Behind the three terminal pockets of a rewireable plug we need a closing plate. Its front face, on the pockets' ends, is the datum.

Terminals lie at 9°, 113° and 226°. In each one's own axes (outward, then anticlockwise):
- the open wire lane is 4 × 4 mm, centred at 10.5, -3.8;
- 3 mm nylon studs stand at 15.6, 9.8 and 15.6, -8.6, except the second one at 113°.

Two 6.5 mm posts pass through at radius 19.2, at 82° and 283°. The shell's bore is 46 mm, but at 323° a key 7.2 mm wide stands in to radius 21.4. The shell's ledges touch 2.5 mm behind the datum, from radius 16 outward.

The electrician pushes in stripped wire, 3 mm over the strands and about 5 over the insulation, and wants to see it arrive. A blade may push on the plate with 89 N. V-0, up to 60 °C, 200,000 a year.

Seeing the strands decides the material: clear V-0 polycarbonate, injection moulded in a polished cavity.

The plate is 42 mm across and 2.5 mm thick, which fills the space up to the shell's ledges. They then back it when a blade pushes.

Each wire enters through a funnel that narrows from 6.4 to 3.8 mm over 5.5 mm. The throat is smaller than the 4 mm lane and opens inside it, so strands meet no edge. It also stops 5 mm insulation. The funnels stand 3 mm behind the plate with walls 0.9 mm thick at the mouth, and they lie along the mould's pull.

Five 3.25 mm holes drop over the studs, whose ends are then melted into heads, so no screws are needed. Two 6.8 mm notches clear the posts; they reach radius 22.6, past the plate's edge at 21, and so are open at the rim. The front face is flat, so that side of the mould needs only a plain core.

CAD program (CadQuery, mm):

```python
"""Terminal cover. Clear plate behind the pockets: it keeps the blades on their seats and leads the wires in"""

import math

import cadquery as cq

POLES = {"G": 9, "X": 113, "Y": 226}  # degrees round the face
TAIL_X = 12.5
TERMINAL_Y = 0.6
WIRE_GAP = 4
PLATE_W = 11.2
SCREW_R = 19.2
SCREW_ANGLES = (82, 283)
PLAY = 0.2
POST_D = 6.6
COVER_R, COVER_T = 21, 2.5
STUD_AT = (15.6, 9.2)
STUD_D = 3
ENTRY_AT = (TAIL_X - WIRE_GAP / 2, -PLATE_W / 2 - PLAY + WIRE_GAP / 2)  # on the side where tightening draws the wire in
ENTRY_D, FUNNEL_D, FUNNEL_H = WIRE_GAP - PLAY, 6.4, 3  # a funnel ends inside the open lane, and stops the insulation


def turned(x, y, angle):
    a = math.radians(angle)
    return (x * math.cos(a) - y * math.sin(a), x * math.sin(a) + y * math.cos(a))


def screw_places():
    return [turned(SCREW_R, 0, angle) for angle in SCREW_ANGLES]


def stud_places():
    """Both sides of each pocket, but for the one that a screw's post backs."""
    return [turned(STUD_AT[0], TERMINAL_Y + side * STUD_AT[1], angle) for pole, angle in POLES.items()
            for side in (1, -1) if (pole, side) != ("X", -1)]


def cone(bottom_r, top_r, height):
    """A cone that hangs down from z = 0."""
    return cq.Solid.makeCone(bottom_r, top_r, height, cq.Vector(0, 0, -height), cq.Vector(0, 0, 1))


entries = cq.Workplane("XY").pushPoints([turned(*ENTRY_AT, angle) for angle in POLES.values()])
funnel = cone(FUNNEL_D / 2 + 0.9, FUNNEL_D / 2 + 1, COVER_T + FUNNEL_H)
bore = cone(FUNNEL_D / 2, ENTRY_D / 2, COVER_T + FUNNEL_H)

cover = (
    cq.Workplane(obj=cone(COVER_R - 0.05, COVER_R, COVER_T))
    .union(entries.eachpoint(lambda loc: funnel.moved(loc)))
    .cut(entries.eachpoint(lambda loc: bore.moved(loc)))
    .pushPoints(screw_places())
    .hole(POST_D + 0.2)
    .pushPoints(stud_places())
    .hole(STUD_D + 0.25)
)

result = cover
```
